This lever sits at a robot's elbow and passes force between two rods, so that the load stays level. Datum: the pivot axis at the lever's near face; x forward, z up, depth away from the robot. The rods' pins lie at (−644, 274) and (288, 233). Each pin has a 30 mm shoulder that enters 16 deep, then an M20 thread. The rods run 35 in front of the near face. The pivot is a fixed stub with two 32010 bearings (50 × 80 × 20), starting 11 and 39 deep, and a seal of 62 × 80 × 8 in front. A cap with an 80 spigot and eight screws on a 101 circle closes the back. The front rod brings up to 12 kN, the rear one 4.5. The shoulder motor carries every kilogram. 200 a year.

Each kilogram here costs the shoulder up to 12 N m, so I cast the lever in A356 instead of iron. It is flat and wide, which suits a sand mould with one core in the hub, and a pattern pays at 200 a year.

The web is 40 thick with a long window between the pins. The metal stays along the upper and lower edges, where it resists bending best.

The hub is 132 across and 77 deep. Both bearing cups are light press fits, entered from opposite sides against an 8 mm land of 72 bore, which fixes their distance. The seal shares the front bore.

Each pin boss is 84 across at its root and leaves 26 of metal round the 30 bore at its face. Behind the bore the M20 thread runs through. In front, the bosses and hub stand 4 proud of the web, so only small faces are milled. All three bores are placed in one set-up, because their spacing sets how level the load hangs.

The model, in build123d:

```python
"""Elbow link. The pivot axis is x = z = 0. y is the depth, but counts from the robot's middle plane: the near face lies at y = 290."""

import functools
import math
from typing import NamedTuple
from build123d import *

DRAFT = 2  # degrees, on castings
STOCK = 3  # machining stock on castings
LEAD_IN = 1  # chamfer at the mouth of a seat
EDGE_BREAK = 0.5  # chamfer on a cut edge that a hand can meet
TOOLING = 6.6  # holes through which a casting is screwed to the machine's table
GRIP = 0.03  # of a light press fit that a shoulder or key secures: a shaft is this much over its bore, a seat this much under a bought ring or pin
PITCH = {3: 0.5, 4: 0.7, 5: 0.8, 6: 1, 8: 1.25, 10: 1.5, 12: 1.75, 16: 2, 20: 2.5}  # ISO 261, coarse
STRAIGHT = 1e7  # in place of a radius
DRILL_POINT = 0.5 / math.tan(math.radians(59))  # height of a 118 degree point, times the diameter


def polar(radius, angle, about=(0, 0)):
    return (about[0] + radius * math.cos(math.radians(angle)), about[1] + radius * math.sin(math.radians(angle)))


def ring(count, circle, start=0):
    """Spots on a pitch circle."""
    return [polar(circle / 2, start + 360 * k / count) for k in range(count)]


def face(origin, out, x_dir=None):
    """A face by a point and the way that leads out of the metal."""
    return Plane(origin, x_dir=x_dir or Vector(0, 1, 0).cross(Vector(out)), z_dir=out)


def near(y, x=0, z=0):
    return face((x, y, z), (0, -1, 0), (1, 0, 0))


def far(y, x=0, z=0):
    return face((x, y, z), (0, 1, 0), (1, 0, 0))


class Holes(NamedTuple):
    """A pattern of like holes. d is the drill, the reamer or the thread."""

    face: Plane
    spots: list
    d: float
    depth: float
    through: bool = True
    pitch: float = 0
    reamed: bool = False
    counterbore: tuple = ()  # diameter, depth
    countersink: float = 0  # diameter


def tapped(where, spots, screw, depth, through=False, pitch=0, **sink):
    return Holes(where, spots, screw, depth, through, pitch or PITCH[screw], **sink)


def tooling(where, spots, depth):
    return Holes(where, spots, TOOLING, depth)


class Seat(NamedTuple):
    """A machined face, so many mm across, with H7 bores (diameter, depth from the face) that narrow inward."""

    face: Plane
    across: float
    bores: tuple = ()
    stock: float = STOCK + 1
    wide: float = 20

    def lead_in(self, k):
        """The first bore has one, and so has each that begins on a wide step."""
        return LEAD_IN * (k == 0 or self.bores[k - 1][0] - self.bores[k][0] >= self.wide)


class Bearing(NamedTuple):
    name: str
    d: float
    od: float
    width: float
    grams: float
    track: float = 1  # depth of the groove that the balls run in


REAR_CRANK, FRONT_CRANK = polar(700, 157), polar(370, 39)  # the short sides of the two parallelograms
ROD_Y = 255  # from the robot's middle plane to the middle of both rods
TAPER = Bearing("tapered roller bearing 32010", 50, 80, 20, 370, track=0)
PIN, PIN_SEAT, PIN_THREAD, BALL_WIDTH, PIN_SPACER = 30, 16, 20, 22, 24
PIN_FACE = ROD_Y - BALL_WIDTH / 2 - PIN_SPACER  # of the parts that hold the pins at the rods' other ends; the link's lies as far to the other side of the rods
LINK_FACE = 2 * ROD_Y - PIN_FACE
LINK_Y, LINK_EDGE, LINK_TIP = (LINK_FACE + 4, LINK_FACE + 44), 9, 58
LINK_LOBES = [(0, 0, 130, -132), (*FRONT_CRANK, LINK_TIP, 1330), (*REAR_CRANK, LINK_TIP, -3000), (-345, -12, -185, -400)]
LINK_WINDOW = [(125, 245, 50, 560), (-335, 277, 40, 700)]
LINK_BOSS = 84
LINK_HUB = 132
LINK_HUB_END = LINK_FACE + 77
LINK_BEARINGS = (LINK_FACE + 11, LINK_FACE + 39)  # where each begins
LINK_SEATS = [Seat(near(LINK_FACE), LINK_HUB + 6, ((TAPER.od - GRIP, LINK_BEARINGS[0] + TAPER.width - LINK_FACE), (72, LINK_BEARINGS[1] + 1 - LINK_FACE))),
              Seat(far(LINK_HUB_END), LINK_HUB + 6, ((TAPER.od - GRIP, LINK_HUB_END - LINK_BEARINGS[1]),))]
LINK_PIN_SEATS = [Seat(near(LINK_FACE, *spot), LINK_BOSS + 6, ((PIN, PIN_SEAT + 4),)) for spot in (REAR_CRANK, FRONT_CRANK)]
LINK_TOOLING = tooling(near(LINK_Y[0]), [(-540, 272), (215, 215), (-60, -78)], LINK_Y[1] - LINK_Y[0])
PIVOT_CAP_SPOTS = ring(8, 101, 22.5)


def outline(points, plane=Plane.XY):
    """A closed polygon; a third number rounds that corner."""
    with BuildSketch() as sketch:
        with BuildLine():
            Polyline([p[:2] for p in points], close=True)
        make_face()
        for x, y, *radius in points:
            if radius:
                fillet(sketch.vertices().sort_by_distance((x, y, 0))[0], radius[0])
    return plane * sketch.sketch


def half_section(points, plane=Plane.XY):
    """(diameter, height) corners, to be revolved about the plane's normal."""
    return outline([(d / 2, *rest) for d, *rest in points], Plane(plane.origin, x_dir=plane.x_dir, z_dir=-plane.y_dir))


def normal(plane):
    return Axis(plane.origin, plane.z_dir)


def blend_circles(lobes):
    """Each lobe's circle and that of the arc which leads on to the next; a negative radius is hollow."""
    circles = []
    for (x, y, r, arc), (u, v, s, _) in zip(lobes, lobes[1:] + lobes[:1]):
        here, step = Vector(x, y), Vector(u - x, v - y)
        along = (step.length**2 + (arc - r) ** 2 - (arc - s) ** 2) / (2 * step.length)
        aside = math.copysign(math.sqrt((arc - r) ** 2 - along**2), arc - r)
        circles += [(here, r), (here + (step * along + Vector(-step.Y, step.X) * aside) / step.length, arc)]
    return circles


def blended(lobes, plane, inset=0):
    """A smooth outline, anticlockwise round lobes (x, y, radius, radius of the arc to the next lobe)."""
    circles = [(centre, r - inset) for centre, r in blend_circles(lobes)]
    meets = [p + (q - p) * r / (r - s) for (p, r), (q, s) in zip(circles, circles[1:] + circles[:1])]
    with BuildSketch(plane) as sketch:
        with BuildLine():
            for (centre, r), start, end in zip(circles, meets[-1:] + meets, meets):
                radial = (start - centre) / r
                Line(start, end) if r > STRAIGHT / 2 else TangentArc(start, end, tangent=(-radial.Y, radial.X))
        make_face()
    return sketch.sketch


def rims(part, axis=Axis.Y):
    """The edges of the two outermost flat faces."""
    flats = part.faces().filter_by(GeomType.PLANE).sort_by(axis)
    return flats[0].edges() + flats[-1].edges()


def borders(part, *planes):
    """The outlines of the faces that lie in these planes."""
    return ShapeList(flat.outer_wire() for plane in planes for flat in part.faces().filter_by(plane) if abs(plane.to_local_coords(flat.center()).Z) < 0.01)


def slab(lobes, ys, edge, inset=0, window=None, broken=fillet):
    """A cast plate between two y, drafted from its middle, with its edges broken."""
    half = (ys[1] - ys[0]) / 2
    with BuildPart() as plate:
        extrude(blended(lobes, near(sum(ys) / 2), inset), half, both=True, taper=DRAFT)
        if window:
            for y, way in zip(ys, (1, -1)):
                extrude(blended(window, near(y), -half * math.tan(math.radians(DRAFT))), half, dir=(0, way, 0), taper=DRAFT, mode=Mode.SUBTRACT)
        broken(rims(plate.part), edge)
    return plate.part


def boss(plane, d, height, edge=0, mode=Mode.ADD):
    """A drafted round boss that stands on a plane."""
    tip = d - 2 * height * math.tan(math.radians(DRAFT))
    revolve(half_section([(0, 0), (d, 0), (tip, height, edge) if edge else (tip, height), (0, height)], plane), normal(plane), mode=mode)


def hole_section(holes):
    """The hole as drill, tap or reamer leave it."""
    d, depth = holes.d, holes.depth
    mouth = [(d, 0)]
    if holes.counterbore:
        across, sink = holes.counterbore
        mouth = [(across, 0), (across, -sink), (d, -sink)]
    if holes.countersink:
        mouth = [(holes.countersink, 0), (d, (d - holes.countersink) / 2)]
    if holes.through:
        return [(0, 0), *mouth, (d, -depth), (0, -depth)]
    core, floor = core_hole(holes)
    return [(0, 0), *mouth, *[(d, -depth), (core, -depth)] * (core < d), (core, -floor), (0, -floor - core * DRILL_POINT)]


def core_hole(holes):
    """Diameter and depth of the drill that goes before a tap or reamer."""
    d = round(holes.d - holes.pitch + 0.01, 1) if holes.pitch else round(holes.d) - 0.25 if holes.reamed else holes.d
    return d, holes.depth + (0 if holes.through else 3 * holes.pitch or 2)


def places(holes, lift=0):
    """Where each hole of a pattern lies, with z out of the face."""
    return [holes.face.location * Pos(x, y, lift) for x, y in holes.spots]


def drill(*patterns):
    for holes in patterns:
        tool = Solid.revolve(half_section(hole_section(holes)).face(), 360, Axis.Z)
        with Locations(*places(holes)):
            add(tool, mode=Mode.SUBTRACT)


def bore(*seats):
    for seat in seats:
        points, z = [(0, seat.stock), (seat.across, seat.stock), (seat.across, 0)] if seat.across else [(0, 0)], 0
        for k, (d, depth) in enumerate(seat.bores):
            points += [(d + 2 * LEAD_IN, z)] * bool(seat.lead_in(k)) + [(d, z - seat.lead_in(k)), (d, -depth)]
            z = -depth
        revolve(half_section([*points, (0, z)], seat.face), normal(seat.face), mode=Mode.SUBTRACT)


def pin_thread(seat, through=False):
    """The M20 behind a rod pin's seat."""
    return tapped(seat.face.offset(-seat.bores[0][1]), [(0, 0)], PIN_THREAD, 24 if through else 26, through)


def cap_holes(seat):
    return tapped(seat.face, PIVOT_CAP_SPOTS, 6, 14)


@functools.cache
def link_casting():
    middle = sum(LINK_Y) / 2
    with BuildPart() as link:
        add(slab(LINK_LOBES, LINK_Y, LINK_EDGE, window=LINK_WINDOW))
        for spot, d in (((0, 0), LINK_HUB), (REAR_CRANK, LINK_BOSS), (FRONT_CRANK, LINK_BOSS)):
            boss(near(middle, *spot), d, middle - LINK_FACE + STOCK)
        boss(far(middle), LINK_HUB, LINK_HUB_END + STOCK - middle)
    return link.part


with BuildPart() as link:
    add(link_casting())
    bore(*LINK_SEATS, *LINK_PIN_SEATS)
    chamfer(borders(link.part, *(seat.face for seat in LINK_SEATS)).edges(), EDGE_BREAK)
    drill(cap_holes(LINK_SEATS[1]), *(pin_thread(seat, through=True) for seat in LINK_PIN_SEATS), LINK_TOOLING)

result = link.part
```
